- Holds a spray nozzle's hanging rod under a drone's motor housing.
- Datum: underside of the housing on the motor axis, z up.
- Housing: two M3 threads, 6.5 mm deep, at (0, ±13.5). It bears on four bosses, 9 mm across, at (0, ±13.5) and (±13.5, 0); between them are cooling fins, with open channels 4 mm high.
- Rod: 14.3 mm outside diameter, top end at z = -14. A 3 x 20 mm cross pin along x secures it at z = -40.
- A hose with a fitting 12 mm across slants down from the -x side, 35 degrees off vertical, and meets the rod's axis at z = -97; keep clear of it.
- Load: rod and nozzle weigh about 70 g, or some 10 N in a hard landing. The rotor shakes them at 70 to 115 Hz.
- Surroundings: warm housing above, pesticide spray below.
- 12,000 a year.

The loads are small, but the shaking is constant, so the rod needs a long grip more than a strong one. The sleeve runs from z = -14 to -63 and holds 49 mm of rod. Its bore is 14.4 mm at the rod's upper end and, with draft, 15.4 mm at the mouth; glue fills the gap. It ends 5 mm clear of the hose's fitting.

PA6-GF30 stands the warmth and spray, and injection moulding forms flange and sleeve together. The head is 36 mm across, to take screws 27 mm apart, and 14 mm deep. It is hollowed from above to a 3 mm floor, with two screw columns and a 2.2 mm rib left standing, because a solid head would sink and warp. The rod's end stops against that floor. Spray and wash water get in between the housing's fins, and without a drain over 6 ml could stay in the two pockets beside the rib and spill on whoever takes the mount off. So each pocket has a 5 mm hole through the floor, at (9.6, 9.6) and (9.6, -9.6), clear of the sleeve and the screws. Surface tension can hold 10 mm of still water over a 3 mm hole, but only 6 mm over one of 5 mm, and the hole itself takes 3 mm of that. At most 3 mm of plain water, under 2 ml in all, is then left on the floor for the rotor to shake out. Each hole runs on up the head's wall as a shallow groove, where the wall keeps 1.6 mm above its bevelled edge.

The sleeve tapers from 21.1 mm across at the head to 19.9 mm at its end, for release. The cross hole is drilled after moulding, at 2.9 mm, so that the 3 mm pin is held by its press fit.

The model, in FreeCAD:

```python
"""Rod mount."""

import math
import FreeCAD as App
import Part
from FreeCAD import Vector

INCH = 25.4
DRAFT = 0.6  # least draft of mouldings, degrees
CLEAR = {3: 3.4, 4: 4.5, 5: 5.3}  # clearance holes
MOUNT_D, MOUNT_HEAD, MOUNT_SLEEVE_D, MOUNT_LENGTH, MOUNT_SCREW_Y = 36, 14, 20.5, 63, 13.5
ROD_D = 9 / 16 * INCH
ROD_TOP = -14
ROD_PIN = 3
ROD_PIN_Z = -40


def lean(depth, angle=DRAFT):
    return abs(depth) * math.tan(math.radians(angle))


def outline(points):
    """A face from its corners."""
    return Part.Face(Part.makePolygon(points + points[:1]))


def turned(profile):
    """Feature: an (r, z) profile revolved about the z axis."""
    face = outline([Vector(x, 0, z) for x, z in profile])
    return face.revolve(Vector(0, 0, 0), Vector(0, 0, 1), 360)


def post(d, z0, z1, draft, at=((0, 0),)):
    """Feature: round bosses, d across at z0."""
    axis = Vector(0, 0, 1 if z1 > z0 else -1)
    return [Part.makeCone(d / 2, d / 2 - lean(z1 - z0, draft), abs(z1 - z0), Vector(x, y, z0), axis) for x, y in at]


MOUNT_SCREWS = [(0, -MOUNT_SCREW_Y), (0, MOUNT_SCREW_Y)]
MOUNT_DRAINS = [(9.6, -9.6), (9.6, 9.6)]  # one for each pocket of the head, between the sleeve and the wall


def make_rod_mount(drilled=True):
    r, sleeve, rod = MOUNT_D / 2, MOUNT_SLEEVE_D / 2, ROD_D / 2 + 0.05

    room = post(MOUNT_D - 5, 0, 3 - MOUNT_HEAD, 1)[0]
    for boss in post(8.4, -MOUNT_HEAD, 0, 1, MOUNT_SCREWS):
        room = room.cut(boss)
    top = 1.1 - lean(MOUNT_HEAD, 1)
    rib = outline([
        Vector(-r, -1.1, -MOUNT_HEAD),
        Vector(-r, 1.1, -MOUNT_HEAD),
        Vector(-r, top, 0),
        Vector(-r, -top, 0),
    ]).extrude(Vector(MOUNT_D, 0, 0))
    room = room.cut(rib)

    mount = turned([(0, 0), (r, 0), (r - 0.3, -MOUNT_HEAD + 0.8), (r - 1.1, -MOUNT_HEAD), (sleeve + 0.3, -MOUNT_HEAD), (sleeve - 0.3, -MOUNT_LENGTH), (rod + 0.5, -MOUNT_LENGTH), (rod, ROD_TOP), (0, ROD_TOP)])
    mount = mount.cut(room)
    holes = post(CLEAR[3] + 0.3, 0, -MOUNT_HEAD, DRAFT, MOUNT_SCREWS)
    holes += post(5.3, 0, -MOUNT_HEAD, DRAFT, MOUNT_DRAINS)  # 5 mm at the lower end
    if drilled:
        holes.append(Part.makeCylinder((ROD_PIN - 0.1) / 2, 2 * MOUNT_D, Vector(-MOUNT_D, 0, ROD_PIN_Z), Vector(1, 0, 0)))
    for hole in holes:
        mount = mount.cut(hole)
    return mount.removeSplitter()


result = make_rod_mount()
Part.show(result)
```
